A toy robot's right upper arm is a hollow shell in two halves; this is the one away from the body. Origin at the shoulder's centre on the joint between the halves: x forward, y toward the body, z up, in mm. This half lies at y below 0.
- Inner half: outline at the joint ±14.5 at z 0, ±10.3 at z −13, ±9 at z 17, top at z 22.6. It has 2.1 holes, 2.4 deep, at (x, z) = (0, 13) and (−7.5, −4).
- Elbow axis along y at z −23. The forearm's barrel is 13 across, with a slot that reaches to y −3.55 and a 4.4 pivot through it, which draft thickens to 4.56 on this side. Round the pivot the forearm has a 7.1 shoulder at y −3.43, and a rubber friction ring on the inner side presses the tongue against it. The inner half fills 3.4 of the slot on its own side.
- The forearm bends from 20 to 115 degrees and stops against this arm.
- A child pulls the hand sideways with 20 N, 47 below the elbow.
- 100,000 a year.

The pull at the hand decides this half. It bends the neck between elbow and shell, where the lever is about 54 mm: 20 × 54 = 1,080 N mm. The halves together make a neck 7.6 mm wide and 6.8 mm thick, so the stress is 1,080 / 58.6 = 18 MPa, less than half of what ABS bears. That holds only while the halves act as one, so they are cemented along the joint.

This half gives 3.4 mm of the tongue, which leaves 0.15 mm to the barrel's slot, but only 0.03 mm to the shoulder round the pivot. The friction ring takes that up, so this face rubs there and mustn't be made thicker. A 4.65 mm bore clears the pivot. The neck's flanks are also what the forearm stops against.

The shell is 1.3 mm thick. The neck ends at its wall; inside, two 1.3 mm webs lead the load further up, so it doesn't end at one line. They reach from skin to skin, about 15 mm over both halves: 2.6 × 15² / 6 = 98 mm³, more than the neck's 58.6. Two 2 mm pegs set the halves to each other. Below, the shell is cut back to 13.5 mm round the elbow for the barrel to swing. A groove 0.35 mm deep decorates the shoulder.

CAD program (CadQuery, mm):

```python
"""Upper arm outer right."""

import math
import cadquery as cq

RIB_DRAFT = 0.5
PEG_D = 2.0  # pegs that set the halves to each other
BOSS_D = 4.4
UPPER_L = 23
UPPER_ROWS = ((-19, 3.8, 6.5, 2.3), (-13, 10.3, 8.8, 2.3), (-7, 13.6, 9.7, 2.2), (0, 14.5, 9.2, 2.1), (9, 13, 7.2, 2.1), (17, 9, 4.2, 2.1),
              (21, 4.8, 2.2, 2.1), (22.6, 1.2, 0.8, 2.1))
ARM_WALL = 1.3
UPPER_PEGS = ((0, 13), (-7.5, -4))
BARREL_D = 13
TONGUE_D, TONGUE_T, TONGUE_NECK, TONGUE_SET = 9.4, 3.4, (-3.4, 4.2), 26  # the neck, 7.6 x 6.8, bears 45 N sideways at the hand


def post(x, z, d, y0, y1, draft):
    """A pin of diameter d at y0, drawn towards -y; with draft it narrows on the way."""
    length = y0 - y1
    end = d / 2 - length * math.tan(math.radians(draft))
    return cq.Solid.makeCone(d / 2, end, length, cq.Vector(x, y0, z), cq.Vector(0, -1, 0))


def eased(rows, count=22):
    """Rows (z, half width, depth, fullness) at even steps, on curves that never overshoot the given ones."""
    steps = [math.hypot(b[0] - a[0], max(abs(b[1] - a[1]), abs(b[2] - a[2]))) for a, b in zip(rows, rows[1:])]
    rates = [[(v - u) / h for u, v in zip(a, b)] for a, b, h in zip(rows, rows[1:], steps)]
    slopes = [rates[0], *([2 * p * q / (p + q) if p * q > 0 else 0 for p, q in zip(a, b)] for a, b in zip(rates, rates[1:])), rates[-1]]
    out = []
    for i in range(count):
        s, k = i * sum(steps) / (count - 1), 0
        while k < len(steps) - 1 and s > steps[k]:
            s, k = s - steps[k], k + 1
        t, h = s / steps[k], steps[k]
        out.append(tuple((1 + 2 * t) * (1 - t) ** 2 * a + t * (1 - t) ** 2 * h * p + t * t * (3 - 2 * t) * b + t * t * (t - 1) * h * q
                         for a, b, p, q in zip(rows[k], rows[k + 1], slopes[k], slopes[k + 1])))
    return out


LEAN = math.tan(math.radians(2.5))  # draft of the sculpted faces at the seam
SECTION_POINTS = 16


def section(z, half, depth, full):
    """Evenly spaced points (x, depth, z) across one row, from seam to seam."""
    turns = [k * math.pi / 240 for k in range(241)]
    rise = [depth * math.sin(t) ** (2 / full) if 0 < k < 240 else 0 for k, t in enumerate(turns)]
    fine = [((half - LEAN * r) * math.copysign(abs(math.cos(t)) ** (2 / full), math.cos(t)), r) for t, r in zip(turns, rise)]
    run = [0]
    for a, b in zip(fine, fine[1:]):
        run.append(run[-1] + math.dist(a, b))
    out = []
    for k in range(SECTION_POINTS + 1):
        s = run[-1] * k / SECTION_POINTS
        i = min(sum(r <= s for r in run) - 1, 239)
        f = (s - run[i]) / (run[i + 1] - run[i])
        out.append(cq.Vector(fine[i][0] + f * (fine[i + 1][0] - fine[i][0]), fine[i][1] + f * (fine[i + 1][1] - fine[i][1]), z))
    return out


def lofted(grow):
    """The smooth half body through the rows, grown by so much all over. It runs a little past the seam."""
    grid = [section(*r) for r in eased(UPPER_ROWS) if min(r[1:3]) > -1.7 * grow]
    wires = []
    for j, row in enumerate(grid):
        below, above, points = grid[max(j - 1, 0)], grid[min(j + 1, len(grid) - 1)], []
        for i, p in enumerate(row):
            along = row[i + 1] - row[i - 1] if 0 < i < SECTION_POINTS else cq.Vector(-LEAN, 1 if i == 0 else -1, 0)
            points.append(p + along.cross(above[i] - below[i]).normalized() * grow)
        if j in (0, len(grid) - 1):
            level = sum(p.z for p in points) / len(points)
            points = [cq.Vector(p.x, p.y, level) for p in points]
        past = (points[1] - points[0]).Length / 2 + abs(grow) / 4
        ends = [p + cq.Vector(way * LEAN * past, -past, 0) for p, way in ((points[0], 1), (points[-1], -1))]
        points = [cq.Vector(p.x, -p.y, p.z) for p in (ends[0], *points, ends[1])]
        curve = cq.Edge.makeSpline(points, parameters=[-0.5, *range(SECTION_POINTS + 1), SECTION_POINTS + 0.5])
        wires.append(cq.Wire.assembleEdges([curve, cq.Edge.makeLine(points[-1], points[0])]))
    return cq.Workplane(obj=cq.Solid.makeLoft(wires))


def upper_body(wall=0.0):
    front = cq.Workplane("XY").box(400, 200, 600).translate((0, -100, 100))
    return (
        lofted(-wall)
        .intersect(front)
        .cut(post(0, -UPPER_L, BARREL_D + 0.5 + 2 * wall, 1, -15, -RIB_DRAFT))
    )


def neck_block(across, along, depth, draft):
    """A block in line with the tongue's neck, from the seam towards -y; with draft it narrows on the way."""
    a = math.radians(TONGUE_SET)
    plane = cq.Plane(origin=(0, 0, -UPPER_L), xDir=(math.cos(a), 0, math.sin(a)), normal=(0, -1, 0))
    width, length = across[1] - across[0], along[1] - along[0]
    less = 2 * depth * math.tan(math.radians(draft))
    return (
        cq.Workplane(plane)
        .center(sum(across) / 2, sum(along) / 2)
        .rect(width, length)
        .workplane(offset=depth)
        .rect(width - less, length - less)
        .loft(ruled=True)
    )


def make_upper_arm_outer_right():
    # pauldron line
    line = (
        cq.Workplane("XZ", origin=(0, -1, 0))
        .moveTo(-20, 6.3)
        .threePointArc((0, 8.3), (20, 6.3))
        .lineTo(20, 5.8)
        .threePointArc((0, 7.8), (-20, 5.8))
        .close()
        .extrude(14)
        .cut(lofted(-0.35))
    )
    half = upper_body().cut(line)

    # the neck runs on until all its width has met the shell, and two webs lead its load further
    half = (
        half
        .union(post(0, -UPPER_L, TONGUE_D, 0, -TONGUE_T, RIB_DRAFT))
        .union(neck_block(TONGUE_NECK, (0, 11), TONGUE_T, RIB_DRAFT))
    )
    cavity = upper_body(ARM_WALL)
    for x, z in UPPER_PEGS:
        cavity = cavity.cut(post(x, z, 3.2, 0, -15, -RIB_DRAFT))
    for u in (TONGUE_NECK[1], ARM_WALL / 2):
        cavity = cavity.cut(neck_block((u - ARM_WALL, u), (4, 15), 15, -RIB_DRAFT))
    half = half.cut(cavity)

    bore = cq.Workplane("XZ", origin=(0, 5, -UPPER_L)).circle((BOSS_D + 0.25) / 2).extrude(10)
    pegs = cq.Workplane("XZ", origin=(0, 2, 0)).pushPoints(UPPER_PEGS).circle(PEG_D / 2).extrude(2.5)
    return half.cut(bore).union(pegs)


result = make_upper_arm_outer_right()
```
